All exposed metal on a switch frame is bonded to one earth point, and this part provides it.

- It is held by the nuts of two M6 tie rods, 18 mm apart on a horizontal line, on a flat vertical face. The rods' lock washers are 11.8 mm across.
- It carries an upright M12 bolt with washers 24 mm across, below the rods and outboard of that face.
- The earth cable hangs from the bolt and may pull down with 200 N.
- An M10 panel bolt runs straight back into the panel, level with the rods and 17.5 mm outboard of that face. Its head bears on a foot 34.5 mm behind the midpoint of the rods and must stay within reach of a spanner.
- Indoor use, dry. 10,000 a year.

A bent plate does the job: an upright leg on the rods and a level flange for the bolt, stamped from 2 mm sheet and zinc plated.

The washer sets the flange. With the hole 19 mm from the mounting face, the 24 mm washer starts 7 mm out, 2 mm clear of the bend. The flange is 28 mm wide and 33 mm long, which leaves 2 mm round the rest of the washer.

The cable's pull acts 18 mm from the leg's middle: 200 x 18 = 3.6 N m on a 28 x 2 mm section, or 193 MPa. That could bend mild sheet, so the steel is S355.

The leg widens beside the front rod so that its washer is fully carried. Its rear edge stops 16 mm behind the rods' midpoint, which leaves the panel bolt free. The bolt hole is 13.5 mm.

The part in build123d (millimetres):

```python
"""Earth bracket. The origin is midway between the rods on the mounting face; x points to the front, y up and z outboard."""

from build123d import *

SIDES = (-1, 1)
M6_HOLE, M12_HOLE = 6.6, 13.5
ROD_Y = 9
ROD_PAIR = [(s * ROD_Y, 0) for s in SIDES]
EARTH_T, EARTH_BEND, EARTH_BEND_AT, EARTH_L = 2, 3, 30, 33
EARTH_W, EARTH_Y, EARTH_STUD = 28, -2, 19  # stud M12
EARTH_FRONT, EARTH_BACK = EARTH_Y + EARTH_W / 2, EARTH_Y - EARTH_W / 2
EARTH_LEG = [(EARTH_FRONT, -EARTH_BEND_AT, 0), (EARTH_FRONT, -12, 2), (17, -5, 2), (17, 5, 2), (10, 13, 2),
             (EARTH_BACK, 13, 2), (EARTH_BACK, -EARTH_BEND_AT, 0)]
FLANGE_R = 1.5


def profile(corners):
    """A face from (u, v, radius) corners."""
    with BuildSketch(mode=Mode.PRIVATE) as sketch:
        Polygon(*[(u, v) for u, v, _ in corners], align=None)
        for u, v, radius in corners:
            if radius:
                fillet(sketch.vertices().sort_by_distance((u, v, 0))[0], radius)
    return sketch.sketch


def flange(width, length, thickness, radius):
    """A square bend that starts at x = 0, with its flange standing up to z = length."""
    with BuildPart(mode=Mode.PRIVATE) as bent:
        with BuildSketch(Plane.YZ):
            Rectangle(width, thickness, align=(Align.CENTER, Align.MIN))
        revolve(axis=Axis((0, 0, radius + thickness), (0, -1, 0)), revolution_arc=90)
        extrude(bent.faces().sort_by(Axis.Z)[-1], length - radius - thickness)
        fillet(bent.edges().filter_by(Axis.X).group_by(Axis.Z)[-1], FLANGE_R)
    return bent.part


with BuildPart() as bracket:
    extrude(profile(EARTH_LEG), EARTH_T)
    with Locations(ROD_PAIR):
        Hole(M6_HOLE / 2)
    add(Pos(EARTH_Y, -EARTH_BEND_AT) * Rot(0, 0, -90) * flange(EARTH_W, EARTH_L, EARTH_T, EARTH_BEND))
    with BuildSketch(Plane.XZ.offset(EARTH_BEND_AT)), Locations((EARTH_Y, EARTH_STUD)):
        Circle(M12_HOLE / 2)
    extrude(amount=EARTH_BEND + EARTH_T, mode=Mode.SUBTRACT)

result = bracket.part
```
